- Holds the fan that draws air through an enclosure's centre channel. Lifts out upward by hand, without tools.
- Datum: bay's middle; y rearward, z from the enclosure's underside.
- Side walls: x ±26.4. Partitions: y ±35.3, 0.9 thick, with central windows 9 wide, z 153 to 162.8, and central guide ribs 2.2 proud around z 40, 71 and 110.
- Feet to stand on: tops z 11.2, |x| 14 to 26, y -4 to 16, bent from the side walls with an inside radius of 1.2.
- Fan: 40 x 40 x 28 mm, 50 g, holes 32 mm apart, blowing rearward. Its plug sets its front face at y 0.9, centre z 46. Four 3.9 x 13 tapping screws, driven from the front, hold it.
- A key on the right wall, 2.2 proud and 3 wide at y 20, z 116 to 128, must stop a reversed holder.
- Lid: z 173.1.
- Flame-retardant, marked as a touch point.
- One per enclosure: 4,000 a year.

All the air should pass through the fan, so the holder's main feature is a cross web, 2.4 mm thick, that nearly fills the channel and stands on the feet. It has a 38 mm bore and a flat seat, 0.3 mm deep, that sets the fan's front face at y 0.9.

Above it a shelf at z 134 carries a central grip and two end walls. The end walls are the springs. Their barbs stand 1.5 mm out, 1.2 mm past the partition's face, and tabs on top are pinched to free them. A wall 2.6 mm thick flexing over 25.4 mm is strained by 3 x 1.2 x 2.6 / (2 x 25.4²) = 0.7%, which PC-ABS takes repeatedly.

A rib at z 71 runs between the guides. It is notched for the key on one side only, so a reversed holder stops.

The profile is constant across the channel, so an orange PC-ABS V0 moulding parts in the middle, with one slide for the fan's seat.

The model, in FreeCAD:

```python
"""Fan holder. Carries the centre channel's fan. Its two end walls are springs with barbs; the tabs on them are pinched. Its web stands on the feet of the channel walls."""

import math

import FreeCAD as App
import Part
from FreeCAD import Vector

T = 1.21
PLAY, DRAFT = 0.3, 0.6
SLACK = 0.8  # where a catch or a plug has the tolerances of several sheets to take up
SIDES = (1, -1)
LOW_X = 216
DECK = 172
PITCH = 28.5
LANES = 6
CAGE_W = LANES * PITCH
DUCT_X = LOW_X - T - 16
CHANNEL_X = DUCT_X - CAGE_W - 0.2
GUIDE_H = 2.2
BOARD_Z = 8
BOARD_T = 2
BOARD_TOP = BOARD_Z + BOARD_T
LEVER_Z = 164
TOE = (11, -1.4)
KEY_W = 3
HOLDER_KEY = (20, 122)
HOLDER_L = 70
HOLDER_FLOOR = 134
HOLDER_WALL = 2.6
HOLDER_SEAT = 0.9
SMALL_FAN_Z = 46
BULKHEAD_GUIDES_Z = (40, 71, 110)
WINDOW_Z = (153, LEVER_Z + TOE[1] + 0.2)
FAN_HOLES = {80: 71.5, 40: 32}


def block(xs, ys, zs):
    corner = Vector(min(xs), min(ys), min(zs))
    return Part.makeBox(abs(xs[1] - xs[0]), abs(ys[1] - ys[0]), abs(zs[1] - zs[0]), corner)


def drafted(ys, zs, depth):
    """A bar drawn out both ways from the parting plane, narrowing as it goes."""
    y, z = abs(ys[1] - ys[0]) / 2, abs(zs[1] - zs[0]) / 2
    inset = depth * math.tan(math.radians(DRAFT))
    # a wedge narrows along its own Y, so one is turned to +X and one to -X
    wedge = Part.makeWedge(-y, 0, -z, inset - z, inset - y, y, depth, z, z - inset, y - inset)
    right, left = [wedge.rotated(Vector(0, 0, 0), Vector(0, 0, 1), -90 * s) for s in SIDES]
    return right.fuse(left).translated(Vector(0, sum(ys) / 2, sum(zs) / 2))


def holder_seat():
    """The flat seat of the 40 mm fan, with its bore and screw holes."""
    pocket = block((-21, 21), (HOLDER_SEAT, HOLDER_SEAT + 2), (SMALL_FAN_Z - 21, SMALL_FAN_Z + 21))
    down = Vector(0, -1, 0)
    holes = [Part.makeCylinder(19, 3, Vector(0, HOLDER_SEAT, SMALL_FAN_Z), down)]
    for i in SIDES:
        for j in SIDES:
            centre = Vector(i * FAN_HOLES[40] / 2, HOLDER_SEAT, SMALL_FAN_Z + j * FAN_HOLES[40] / 2)
            holes.append(Part.makeCylinder(2.1, 3, centre, down))
    return pocket.multiFuse(holes)


end, floor, wall, half = HOLDER_L / 2, HOLDER_FLOOR, HOLDER_WALL, CHANNEL_X - T - PLAY

# floor, web, rib and the top of the middle tab
bars = [
    drafted((-end, end), (floor, floor + wall), half),
    drafted((-1.2, 1.2), (BOARD_TOP + T - 0.14, floor + wall), half),
    drafted((GUIDE_H - end, end - GUIDE_H), (BULKHEAD_GUIDES_Z[1], BULKHEAD_GUIDES_Z[1] + wall), half),
    drafted((-8, 8), (DECK - wall, DECK), half),
]

# legs of the middle tab, and the end walls with their pinched tabs
for s in SIDES:
    bars += [
        drafted((s * (8 - wall), s * 8), (floor, DECK), half),
        drafted((s * (end - wall), s * end), (floor, 163 + wall), half),
        drafted((s * 24, s * end), (163, 163 + wall), half),
        drafted((s * 24, s * (24 + wall)), (163, DECK), half),
    ]

# the barb is a short bar, bounded below by the face of a second bar that leans along the ramp
lean = math.degrees(math.atan2(161.2 - 155.7, 2.5))
ramp = drafted((-10, 20), (0, 10), 3.5).rotated(Vector(0, 0, 0), Vector(1, 0, 0), lean)
ramp = ramp.translated(Vector(0, end - 1, 155.7))
barb = drafted((end - 1, end + 1.5), (155.7, WINDOW_Z[1] - SLACK), 3.5).common(ramp)
bars += [barb, barb.rotated(Vector(0, 0, 0), Vector(0, 0, 1), 180)]

holder = bars[0].multiFuse(bars[1:]).removeSplitter()

for s in SIDES:
    holder = holder.cut(block((s * (half - 2), s * half), (-2, 2), (BOARD_TOP, BOARD_TOP + T + 1)))  # clear of the foot's bend
holder = holder.cut(
    block((half - GUIDE_H - 0.2, half), (HOLDER_KEY[0] - KEY_W, HOLDER_KEY[0] + KEY_W), (SMALL_FAN_Z, floor - 1))
)
holder = holder.cut(holder_seat())

result = holder.removeSplitter()
Part.show(result)
```
